- Side member of the welded base under an electric treatment chair. One part serves left and right; 2,400 a year.
- Datum: the rear foot's axis, and the floor. The front foot's axis is 776 mm ahead.
- Each foot screws into a round boss, 20 mm across, welded in from 24 to 64 mm above the floor.
- Cross members butt against the inner face, 30 mm inboard of the foot axes: a bar 80 wide centred at 33 mm, and tubes 60 wide and 30 high centred at 378 and 648. Their undersides are 32 mm up.
- Rubber buffers stand on the top face, 62 mm up, at 468 and 633 mm.
- A cover is held from outside by 4.8 mm tapping screws at 514 and 749 mm, 47 mm up. Its packing lies 31 mm outboard of the foot axes.
- 55 mm is free beyond each foot axis, but only 37 mm at 30 mm outboard, where the cover's corners are rounded.
- Worst load: 1,250 N up at one foot.

The cross tubes' undersides and the buffers fix the height at 30 mm, and the cover allows about 60 mm of width. So I take 60 x 30 box tube and choose only the wall and the grade.

The rear foot has the long lever: 348 mm to the face of the nearer cross tube, so 1,250 N makes 435 Nm. A 2 mm wall gives about 3,400 mm³ and 128 MPa. In S355 that leaves a factor of 2.8 without a heavier wall.

The rail is sawn 810 mm long, 17 mm past each foot axis. The 20 mm boss holes go through both walls, so each boss is welded at two levels and resists a sideways kick. The cover screws cut their own threads in 3.8 mm holes. These lie at mid height, where bending stress is least, and I drill them in both sides so that the rail has no hand. All holes are drilled in one jig before welding.

The part in CadQuery (millimetres):

```python
"""Base rail.

x = 0 is 558 mm ahead of the rear foot's axis, y = 0 is on the foot axes, and z = 0 is the top face, 62 mm above the floor.
"""

import cadquery as cq

BASE_RAIL = (60, 30, 2, 4)
PILOT = 3.8
BASE_Z = 32
BASE_ENDS = (-575, 235)
FOOT_X = (-558, 218)
FOOT_BOSS = (20, 40, 20)
CAP_X = (-44, 191)
CAP_Z = 47


def tube(section, x0, x1):
    """A box tube along x, with its top at z = 0."""
    wide, high, wall, r = section
    profile = cq.Workplane("YZ", origin=(x0, 0, -high / 2))
    outer = profile.rect(wide, high).extrude(x1 - x0).edges("|X").fillet(r)
    inner = profile.rect(wide - 2 * wall, high - 2 * wall).extrude(x1 - x0).edges("|X").fillet(r - wall)
    return outer.cut(inner)


cap_holes = (
    cq.Workplane("XZ")
    .pushPoints([(x, CAP_Z - BASE_Z - BASE_RAIL[1]) for x in CAP_X])
    .circle(PILOT / 2)
    .extrude(BASE_RAIL[0], both=True)
)
foot_holes = (
    cq.Workplane("XY")
    .pushPoints([(x, 0) for x in FOOT_X])
    .circle(FOOT_BOSS[0] / 2)
    .extrude(2 * BASE_RAIL[1], both=True)
)

result = tube(BASE_RAIL, *BASE_ENDS).cut(cap_holes).cut(foot_holes)
```
